The rear shield closes a servo motor's housing, carries the rear bearing and holds the encoder. Positions run rearward from the housing's end face, which has a 118 mm register, 4 deep. The bearing, 20 x 47 x 14, starts 3 mm in front of that face and slides against a 39.2 x 46.6 wave washer, 1.5 high when working. It brings 150 N radially and 127 N from the washer. On a plane at 16 mm sit the sensor head (two M3, 22 apart, 33 below the axis) and two M3 standoffs, 66 apart, level with the axis. An M23 socket on top at 18.5 mm has M3 screws on a 20.5 square and a 15 mm tail. A cover closes the end at 42 mm with four M4, at radius 53.5 and 30° above and below the horizontal. M5 tie bolts sit on the diagonals at radius 70.5. The winding reaches 1.5 mm and needs 3.3 mm of clearance. Expect 95 °C and spray. Yearly need: 2,000.

So many bosses and seats in one piece call for a casting, and at 2,000 a year a pressure die pays. The alloy is A380, which fills thin walls well. Register, bearing bore and the two end planes are turned from 0.5 mm of stock.

The cross wall is 3.5 mm thick and starts at 6 mm, which leaves 4.5 mm to the winding. Four low ribs stiffen it on the encoder side, where they take nothing from that clearance. The bearing bore ends at 12.5 mm on a floor with a 38 mm hole: the washer, 39.2 mm inside, still rests on metal.

The tie-bolt lugs are 11 mm thick. Pockets from the seat core out the lugs, the cover's bosses and the socket's pad, so that they don't become thick lumps. The socket's hole is 17 mm, which passes its tail, with an O-ring seat around it. Outside, fins curve down into the body toward the rear.

The part in CadQuery (millimetres):

```python
"""Rear shield."""

import math
import cadquery as cq

PITCH = {2.5: 0.45, 3: 0.5, 4: 0.7, 5: 0.8, 6: 1, 16: 1.5, 20: 1.5, 23: 1}
TAP_DRILL = {2.5: 2.05, 3: 2.5, 4: 3.3, 5: 4.2, 6: 5, 16: 14.5, 20: 18.5}
CLEAR = {3: 3.4, 4: 4.5, 5: 5.5}
DRILL_POINT = 140
LEAD_IN = 0.5
DIAGONALS = (45, 135, 225, 315)
FLANGE_W = 142
LUG_R = 77
FRONT_SEAT_X = -52  # the motor's front shield meets the housing here; x runs forward from the motor's mounting face
REGISTER_H, REGISTER_PLAY = 3, 0.01  # the spigot's height, and its mean play in the housing's register, a transition fit
HOUSING_L, ROOT_D = 113, 130
REAR_SEAT_X = FRONT_SEAT_X - HOUSING_L
FIN_COUNT, FIN_SPREAD = 10, 78  # fins a side, and the angle from the first to the last
FIN_TIP = 2.3
FIN_FLANK = 2.5
FIN_CIRCLE = 176
TIE_R = 70.5
REAR_REGISTER_D = 118
REAR_L, REAR_END_D = 42, 127.6
REAR_LUG_T = 11
FIN_RUN_OUT_TIP = 1.2
PAD_W, PAD_H = 27, 65
SOCKET_Z, SOCKET_HOLE, SOCKET_SCREWS = 18.5, 17, 20.5
REAR_WALL_Z, REAR_WALL_T, REAR_RIB_W, REAR_RIB_H = 6, 3.5, 3.5, 3
REAR_ROOM_D, SENSOR_ROOM_D = 114, 117
REAR_HUB_D, REAR_HUB_Z, REAR_HUB_HOLE, SENSOR_Z = 58, -4, 38, 16
BOSS_D, BOSS_CORE, POCKET_R, POCKET_W = 7.5, 29, 62, 2.6
COVER_SCREW_R, COVER_ANGLES, COVER_THREAD, COVER_BOSS_D = 53.5, (30, 150, 210, 330), 9, 9.7
SOCKET_RING_SEAT = 22.2
M3_THREAD, SOCKET_THREAD = 6.8, 5.3
DIE_STOCK = 0.5
DIE_DRAFT = 1
O_GROOVE_DEEP = 1.15
STATOR_D = 120
REAR_BEARING, REAR_BEARING_X = (20, 47, 14), -162  # ISO 15 size 6204
WAVE_H = 1.5
HEAD_SCREWS = 22
HEAD_SCREW_R = 33
BOARD_SCREWS = 66


def slope(degrees):
    return math.tan(math.radians(degrees))


def polar(radius, degrees):
    return radius * math.cos(math.radians(degrees)), radius * math.sin(math.radians(degrees))


def corners(length, width):
    return [(sx * length / 2, sy * width / 2) for sx in (-1, 1) for sy in (-1, 1)]


def half_section(*points):
    """Half the section of a round piece, through corners (r, z), or (r, z, radius) where the corner is rounded."""
    section = cq.Sketch().polygon([p[:2] for p in (*points, points[0])])
    for u, v, radius in (p for p in points if len(p) == 3):
        section = section.reset().vertices(cq.selectors.NearestToPointSelector((u, v, 0))).fillet(radius)
    return cq.Workplane("XZ").placeSketch(section.reset())


def drilled_depth(d, thread):
    return thread + 2 * PITCH[d]


def tapped_hole(d, thread):
    """A blind tapped hole from z = 0 down, with the drill's run-out and point."""
    core, floor = TAP_DRILL[d] / 2, -drilled_depth(d, thread)
    return half_section(
        (0, 0), (d / 2, 0), (d / 2, -thread), (core, -thread), (core, floor), (0, floor - core / slope(DRILL_POINT / 2))
    ).revolve().val()


FIN_ANGLES = [FIN_SPREAD * (k / (FIN_COUNT - 1) - 0.5) for k in range(FIN_COUNT)]


def fin_reach(angle):
    """The fins end on the flange's square, and on a circle in its corners."""
    return min(FLANGE_W / 2 / math.cos(math.radians(angle)), FIN_CIRCLE / 2)


def fin_section(reach, tip=FIN_TIP, z=0):
    """A radial fin along +x with a round tip; its root lies inside the wall."""
    root, neck = STATOR_D / 2, reach - tip / 2
    half = tip / 2 + (neck - root) * slope(FIN_FLANK)
    return (
        cq.Workplane("XY", origin=(0, 0, z))
        .moveTo(neck, tip / 2)
        .lineTo(root, half)
        .lineTo(root, -half)
        .lineTo(neck, -tip / 2)
        .threePointArc((reach, 0), (neck, tip / 2))
        .close()
        .val()
    )


def land(reach, z, height):
    """The corner land along +x: it fills the gap between the outermost fins of two sides."""
    spread = slope(DIAGONALS[0] - FIN_SPREAD / 2)
    root = STATOR_D / 2
    return (
        cq.Workplane("XY", origin=(0, 0, z))
        .polyline([(root, -root * spread), (reach, -reach * spread), (reach, reach * spread), (root, root * spread)])
        .close()
        .extrude(height, taper=DIE_DRAFT)
    )


def rear_fin(reach):
    """A fin of the rear shield along +x: it carries on the housing's fin and curves down into the body."""
    drop, run = reach - REAR_END_D / 2 + 0.3, REAR_L - 0.5 + DIE_STOCK
    sections = [
        fin_section(reach - drop * (0.15 * t + 0.85 * t**2), FIN_TIP + (FIN_RUN_OUT_TIP - FIN_TIP) * t, run * t - DIE_STOCK)
        for t in (0, 0.2, 0.4, 0.6, 0.8, 1)
    ]
    return cq.Workplane(obj=cq.Solid.makeLoft(sections))


HEAD_HOLES = [(side * HEAD_SCREWS / 2, -HEAD_SCREW_R) for side in (-1, 1)]
BOARD_HOLES = [(side * BOARD_SCREWS / 2, 0) for side in (-1, 1)]
COVER_HOLES = [polar(COVER_SCREW_R, angle) for angle in COVER_ANGLES]
SOCKET_HOLES = corners(SOCKET_SCREWS, SOCKET_SCREWS)
SOCKET_PAD = cq.Plane(origin=(0, PAD_H, SOCKET_Z), xDir=(1, 0, 0), normal=(0, 1, 0))


def seat_pockets():
    """They core out the lugs, the cover's bosses and the socket's pad from the seat."""
    pockets = cq.Workplane("XY")
    for angles, length, depth in ((DIAGONALS, 12, 8), (COVER_ANGLES, 7, 8), ([90], 20, 6)):
        pocket = cq.Workplane("XY", origin=(POCKET_R, 0, 0)).slot2D(length, POCKET_W, 90).extrude(depth, taper=3 * DIE_DRAFT)
        for angle in angles:
            pockets.add(pocket.rotate((0, 0, 0), (0, 0, 1), angle))
    return pockets


def rear_casting():
    """The rear shield as it leaves the die; a web across the hub carries the gate."""
    s, draft = DIE_STOCK, slope(DIE_DRAFT)
    back, bore, floor = REAR_WALL_Z + REAR_WALL_T, REAR_BEARING[1] / 2 - s, REAR_SEAT_X - REAR_BEARING_X + REAR_BEARING[2] + WAVE_H
    casting = half_section(
        (0, floor - s), (bore - 0.5, floor - s, 1), (bore, REAR_HUB_Z - s), (REAR_HUB_D / 2 - 0.5, REAR_HUB_Z - s), (REAR_HUB_D / 2, REAR_WALL_Z, 1.5),
        (REAR_ROOM_D / 2 - 0.2, REAR_WALL_Z, 1), (REAR_ROOM_D / 2, -REGISTER_H - s), (REAR_REGISTER_D / 2 + s, -REGISTER_H - s), (REAR_REGISTER_D / 2 + s + 0.15, -s),
        (ROOT_D / 2, -s), (REAR_END_D / 2, REAR_L + s), (SENSOR_ROOM_D / 2, REAR_L + s), (SENSOR_ROOM_D / 2 - (REAR_L - back) * draft, back, 1),
        (REAR_HUB_D / 2 - 1.6, back, 1), (REAR_HUB_D / 2 - 2, SENSOR_Z + s), (0, SENSOR_Z + s),
    ).revolve()

    fins = cq.Workplane("XY")
    for angle in FIN_ANGLES:
        fin = rear_fin(round(fin_reach(angle), 2))
        for side in (0, 90, 180, 270):
            if side != 90 or abs(angle) > FIN_ANGLES[-4] + 1:
                fins.add(fin.rotate((0, 0, 0), (0, 0, 1), side + angle))
    casting = casting.union(fins)

    lug = land(LUG_R, -s, REAR_LUG_T + s)
    for angle in DIAGONALS:
        casting = casting.union(lug.rotate((0, 0, 0), (0, 0, 1), angle))
    tie_core = cq.Solid.makeCone(2.5, 2.2, REAR_LUG_T + s)
    casting = casting.cut(
        cq.Workplane("XY", origin=(0, 0, -s))
        .polarArray(TIE_R, DIAGONALS[0], 360, 4)
        .eachpoint(lambda loc: tie_core.moved(loc), True)
    )  # cored for the tie bolts

    # pad for the feedback socket
    pad = cq.Sketch().rect(PAD_W + 1, PAD_H + s + 0.6 - STATOR_D / 2).vertices().fillet(1.5).reset()
    casting = casting.union(
        cq.Workplane("XY", origin=(0, (PAD_H + s + 0.6 + STATOR_D / 2) / 2, -s))
        .placeSketch(pad)
        .extrude(SOCKET_Z + PAD_W / 2 + s, taper=DIE_DRAFT)
    )
    casting = casting.cut(seat_pockets().translate((0, 0, -s)))

    # bosses for the cover, the sensor head and the board
    for angle in COVER_ANGLES:
        casting = casting.union(
            cq.Workplane("XY", origin=(*polar(COVER_SCREW_R + 2.5, angle), back - 1))
            .slot2D(2 * 2.5 + COVER_BOSS_D, COVER_BOSS_D, angle)
            .extrude(REAR_L + s - back + 1, taper=DIE_DRAFT)
        )
    cover_core = cq.Solid.makeCone(3.1, 2.4, BOSS_CORE)
    casting = casting.cut(cq.Workplane("XY").pushPoints(COVER_HOLES).eachpoint(lambda loc: cover_core.moved(loc), True))
    for x, y in HEAD_HOLES + BOARD_HOLES:
        casting = casting.union(
            cq.Workplane("XY", origin=(0.88 * x, 0.88 * y, back - 1))
            .slot2D(2 * 0.12 * math.hypot(x, y) + BOSS_D + 0.5, BOSS_D + 0.5, math.degrees(math.atan2(y, x)))
            .extrude(SENSOR_Z + s - back + 1, taper=3 * DIE_DRAFT)
        )

    # ribs from the hub to the rim, on the side away from the winding
    return casting.union(
        cq.Workplane("XY", origin=(0, 0, back - 0.5))
        .polarArray((REAR_HUB_D + SENSOR_ROOM_D) / 4 - 1, DIAGONALS[0], 360, 4)
        .rect((SENSOR_ROOM_D - REAR_HUB_D) / 2 + 4, REAR_RIB_W)
        .extrude(REAR_RIB_H + 0.5, taper=5 * DIE_DRAFT)
    )


WAVE_SEAT_Z = REAR_SEAT_X - REAR_BEARING_X + REAR_BEARING[2] + WAVE_H
REAR_REGISTER_R = (REAR_REGISTER_D - REGISTER_PLAY) / 2
REAR_REGISTER = [(REAR_REGISTER_R - LEAD_IN, -REGISTER_H), (REAR_REGISTER_R, LEAD_IN - REGISTER_H), (REAR_REGISTER_R, 0)]
REAR_BORE = [(REAR_BEARING[1] / 2 + LEAD_IN, REAR_HUB_Z), (REAR_BEARING[1] / 2, REAR_HUB_Z + LEAD_IN), (REAR_BEARING[1] / 2, WAVE_SEAT_Z), (REAR_HUB_HOLE / 2, WAVE_SEAT_Z), (REAR_HUB_HOLE / 2, SENSOR_Z)]
SENSOR_FACE_R = 42


def tapped_holes(plane, points, d, thread):
    hole = tapped_hole(d, thread)
    return cq.Workplane(plane).pushPoints(points).eachpoint(lambda loc: hole.moved(loc), True)


far = FIN_CIRCLE / 2 + 5
shield = rear_casting()
# turned: register and seat, bearing bore, the face for the encoder, the face for the cover
shield = shield.cut(
    half_section((SENSOR_FACE_R, -REGISTER_H), *REAR_REGISTER, (far, 0), (far, REAR_HUB_Z), (SENSOR_FACE_R, REAR_HUB_Z)).revolve()
)
shield = shield.cut(
    half_section(
        (0, REAR_HUB_Z - 2), (REAR_HUB_D / 2 + 2, REAR_HUB_Z - 2), (REAR_HUB_D / 2 + 2, REAR_HUB_Z), *REAR_BORE,
        (SENSOR_FACE_R, SENSOR_Z), (SENSOR_FACE_R, SENSOR_Z + 2), (0, SENSOR_Z + 2),
    ).revolve()
)
shield = shield.cut(cq.Workplane("XY", origin=(0, 0, REAR_L)).circle(far).extrude(2))

shield = (
    shield.cut(cq.Workplane(SOCKET_PAD).box(PAD_W + 6, 2 * SOCKET_Z + 2, 3, centered=(True, True, False)))
    .cut(cq.Workplane(SOCKET_PAD).circle(SOCKET_HOLE / 2).extrude(-(PAD_H - SENSOR_FACE_R)))
    .cut(cq.Workplane(SOCKET_PAD).circle(SOCKET_RING_SEAT / 2).extrude(-O_GROOVE_DEEP))
    .cut(tapped_holes(SOCKET_PAD, SOCKET_HOLES, 3, SOCKET_THREAD))
)

shield = shield.cut(
    cq.Workplane("XY").polarArray(TIE_R, DIAGONALS[0], 360, 4).circle(CLEAR[5] / 2).extrude(REAR_LUG_T)
)
shield = shield.cut(tapped_holes(cq.Plane(origin=(0, 0, REAR_L)), COVER_HOLES, 4, COVER_THREAD))
shield = shield.cut(tapped_holes(cq.Plane(origin=(0, 0, SENSOR_Z)), HEAD_HOLES + BOARD_HOLES, 3, M3_THREAD))

result = shield
```
